This gear turns the spindle of a welding positioner with 2,800 N m, at most 4,350, at up to 1.75 rpm, driven by an 18-tooth pinion of module 5 and 20 degrees, 51 mm wide, at 235 mm centres. Taking its front face as datum, the 105 mm spindle end reaches 6 mm into it, with M16 threads on 75 mm at 0, 45, 135, 180, 225 and 315 degrees and a 20 mm wide, 90 mm long key that stands 6 mm proud across the end, at 90 degrees; a current ring of 108 to 214 mm diameter, held by six M6 on 128 mm, needs a flat seat 20 mm behind the datum. Over the gear the machine's rear wall slopes at 45 degrees: 195 mm above the axis, its inside lies 56 mm behind the datum. One person has to lift it in through a 464 mm wide door, and 25 are wanted a year.

The centres and the pinion fix 76 teeth, 390 mm over the tips. The tooth force is 2,800/0.19 = 14.7 kN. On 45 mm of face that bends the teeth with about 150 MPa, and 235 at the most. C45 with induction-hardened teeth takes both that and the wear.

A solid disc would be too heavy to lift. A dish with a 20 mm web and eight 50 mm holes weighs about 19 kg, and the holes serve as hand holds. The rim keeps nearly 16 mm under the tooth roots.

Six M16 of class 12.9 hold by friction 6 × 130 kN × 0.12 × 37.5 mm = 3.5 kN m. That covers the rated torque, and the key takes over beyond it.

The blank is flame-cut, turned and hobbed. The recess is ground, because it centres the teeth.

The part in CadQuery (millimetres):

```python
"""Spur gear. A dish that is screwed to the spindle's end, light enough to be lifted onto it by hand"""

from math import acos, atan, cos, degrees, dist, hypot, pi, radians, sin, tan
import cadquery as cq

REAR_SEAL = (105, 130, 12)
SPINDLE_END = 206
GEAR_Y, GEAR_W, GEAR_WEB, GEAR_RIM_D, GEAR_BORE, GEAR_BEVEL = 200, 45, 20, 336, 32, 5
GEAR_RECESS = SPINDLE_END - GEAR_Y  # so short that the gear, drawn off the spindle's end, is still 7 clear of the sloping wall
GEAR_PCD = 75
GEAR_SCREWS = (0, 45, 135, 180, 225, 315)
GEAR_HOLES, GEAR_HOLE, GEAR_HOLE_PCD = 8, 50, 272
GEAR_KEY = (20, 12, 90, 6)  # DIN 6885, across the spindle's end: width, height, length, depth in the gear
MODULE = 5
GEAR_TEETH = 76
BACKLASH = 0.15
RING_PCD = 128
CLEAR = {3: 3.4, 4: 4.5, 6: 6.6, 8: 9, 10: 11, 12: 13.5, 16: 17.5}


def polar(r, angle):
    return r * cos(radians(angle)), r * sin(radians(angle))


def ring(diameter, angles):
    return [polar(diameter / 2, a) for a in angles]


def spaced(count, start=0):
    return [start + k * 360 / count for k in range(count)]


def chamfered(corners):
    """The outline through corners (r, z); a third number chamfers that corner."""
    points = []
    for before, corner, after in zip([corners[-1], *corners], corners, [*corners[1:], corners[0]]):
        if len(corner) == 2:
            points.append(corner)
            continue
        for other in (before, after):
            share = corner[2] / dist(corner[:2], other[:2])
            points.append((corner[0] + (other[0] - corner[0]) * share, corner[1] + (other[1] - corner[1]) * share))
    return points


def involute(r, module, teeth, pressure, backlash):
    """Half the angle that a tooth takes at radius r."""
    pitch_r, angle = module * teeth / 2, radians(pressure)
    here = acos(min(1, pitch_r * cos(angle) / r))
    return degrees((pi * module / 2 - backlash) / (2 * pitch_r) + tan(angle) - angle - tan(here) + here)


def tip_r(teeth):
    return MODULE * (teeth / 2 + 1)


def root_fillet(teeth):
    """What the hob's rounded corner leaves of a gap on +x, from the root up to the involute."""
    pitch_r, corner, slope = MODULE * teeth / 2, 0.2 * MODULE, tan(radians(20))
    depth = 1.25 * MODULE - corner
    aside = (pi * MODULE / 2 + BACKLASH) / 2 - depth * slope - corner / cos(radians(20))
    points = []
    for roll in [depth / slope * (k / 6) ** 1.5 for k in range(7)]:
        grown = 1 + corner / hypot(roll, depth)
        along, out = roll * grown, pitch_r - depth * grown
        points.append(polar(hypot(along, out), degrees((aside - roll) / pitch_r + atan(along / out))))
    return points


def spur_gaps(teeth, width):
    """The gaps of a spur gear that has a tooth on +x."""
    foot, half = root_fillet(teeth), 180 / teeth
    root, start = hypot(*foot[0]), hypot(*foot[-1])
    radii = [start + (tip_r(teeth) + 1 - start) * (k / 6) ** 1.5 for k in range(1, 7)]
    flank = [foot[-1], *[polar(r, half - involute(r, MODULE, teeth, 20, BACKLASH)) for r in radii]]
    low_foot = [(x, -y) for x, y in reversed(foot)]
    low_flank = [(x, -y) for x, y in reversed(flank)]
    gap = (
        cq.Workplane("XY")
        .moveTo(*foot[0])
        .spline(foot[1:], includeCurrent=True)
        .spline(flank[1:], includeCurrent=True)
        .lineTo(*low_flank[0])
        .spline(low_flank[1:], includeCurrent=True)
        .spline(low_foot[1:], includeCurrent=True)
        .threePointArc((root, 0), foot[0])
        .close()
        .extrude(width)
        .val()
    )
    turns = [cq.Location((0, 0, 0), (0, 0, 1), a) for a in spaced(teeth, half)]
    return cq.Workplane("XY").newObject([gap.moved(turn) for turn in turns])


RING_HOLES = ring(RING_PCD, spaced(6, 30))


def gear_section():
    recess, tip = REAR_SEAL[0] / 2, tip_r(GEAR_TEETH)
    return [
        (recess, 0, 1), (tip, 0, 1), (tip, GEAR_W, GEAR_BEVEL), (GEAR_RIM_D / 2, GEAR_W, 1), (GEAR_RIM_D / 2, GEAR_WEB, 4), (GEAR_BORE / 2, GEAR_WEB), (GEAR_BORE / 2, GEAR_RECESS), (recess, GEAR_RECESS),
    ]


# a seat for a round-ended key across the end face
key_seat = (
    cq.Workplane("XY", origin=(0, 0, GEAR_RECESS))
    .slot2D(GEAR_KEY[2], GEAR_KEY[0], 90)
    .extrude(GEAR_KEY[3])
)

gear = (
    cq.Workplane("XZ")
    .polyline(chamfered(gear_section()))
    .close()
    .revolve(360, (0, 0, 0), (0, 1, 0))
    .cut(spur_gaps(GEAR_TEETH, GEAR_W))
    .cut(key_seat)
    .copyWorkplane(cq.Workplane("XY", origin=(0, 0, GEAR_WEB)))
    .pushPoints(ring(GEAR_HOLE_PCD, spaced(GEAR_HOLES)))  # hand holds
    .hole(GEAR_HOLE, GEAR_WEB)
    .pushPoints(ring(GEAR_PCD, GEAR_SCREWS))
    .hole(CLEAR[16], GEAR_WEB)
    .pushPoints(RING_HOLES)
    .hole(6, GEAR_WEB)
)

result = gear
```
